Between copper and core in a 400 V servo motor stands one thin insulating piece per slot. Twelve a motor, 60,000 a year.

Requirements:
- The slot is a trapezoid, measured from the motor's axis: 5.7 mm wide at 18.7 mm and 10.2 mm wide at 27.1 mm, with 0.5 mm corner radii. It is 70 mm long.
- It opens to the bore through a mouth 2 mm wide, centred. A winding needle of 1.4 mm works through that mouth after this piece is in.
- A wedge later closes the slot from inside and needs an insulated surface to lie on beside the mouth.
- Beyond each end of the core the wire runs straight for 2 mm before it bends.
- Winding at about 143 °C, insulation class F.
- Copper needs nearly all of the slot, so thickness is costly.

Film takes the least room from the copper: 0.18 mm of polyester, faced with aramid paper on both sides so that the laminate meets class F. A moulded lining could not be that thin over 70 mm.

A steel-rule die cuts the blank, which is then folded hot into a channel that follows the slot's four sides and rounded corners. Its two edges turn in under the tooth tips as lips, each about 1.8 mm wide, and stop at the mouth. The needle keeps the full 2 mm, and the wedge has film to lie on, so copper never faces bare steel at the tip.

The length is 74 mm. The 2 mm that stand out at each end keep the wire away from the core's sharp edge and stop where the wire starts to bend, so the bend does not tear the film.

The model, in FreeCAD:

```python
"""Slot liner."""

import math
import FreeCAD as App
import Part
from FreeCAD import Vector

SHEET = 0.35
SHEETS = 200
STACK_LONG = SHEET * SHEETS
SLOTS, TOOTH_WIDE, SLOT_IN, SLOT_OUT, SLOT_MOUTH, SLOT_ROUND = 12, 4.2, 18.7, 27.1, 2, 0.5
HALF_PITCH = 180 / SLOTS
LINER_THICK, LINER_OVER = 0.18, 2  # it turns under the tooth tips up to the slot's mouth, and overhangs the stack


def lean(depth, degrees):
    return depth * math.tan(math.radians(degrees))


def slot_half_width(r, inset=0.0):
    """Half the width of a slot that lies along x, at x = r."""
    return lean(r, HALF_PITCH) - (TOOTH_WIDE / 2 + inset) / math.cos(math.radians(HALF_PITCH))


def slot_prism(length, inset=0.0):
    inner, outer = SLOT_IN + inset, SLOT_OUT - inset
    corners = [
        Vector(inner, -slot_half_width(inner, inset), 0),
        Vector(outer, -slot_half_width(outer, inset), 0),
        Vector(outer, slot_half_width(outer, inset), 0),
        Vector(inner, slot_half_width(inner, inset), 0),
    ]
    slot = Part.Face(Part.makePolygon(corners + corners[:1])).extrude(Vector(0, 0, length))
    upright = [e for e in slot.Edges if e.BoundBox.ZLength > length / 2]
    return slot.makeFillet(SLOT_ROUND - inset, upright)


liner_long = STACK_LONG + 2 * LINER_OVER
liner = slot_prism(liner_long).cut(slot_prism(liner_long, LINER_THICK))
mouth = Part.makeBox(3 * LINER_THICK, SLOT_MOUTH, liner_long,
                     Vector(SLOT_IN - 1.5 * LINER_THICK, -SLOT_MOUTH / 2, 0))
liner = liner.cut(mouth)

result = liner
Part.show(result)
```
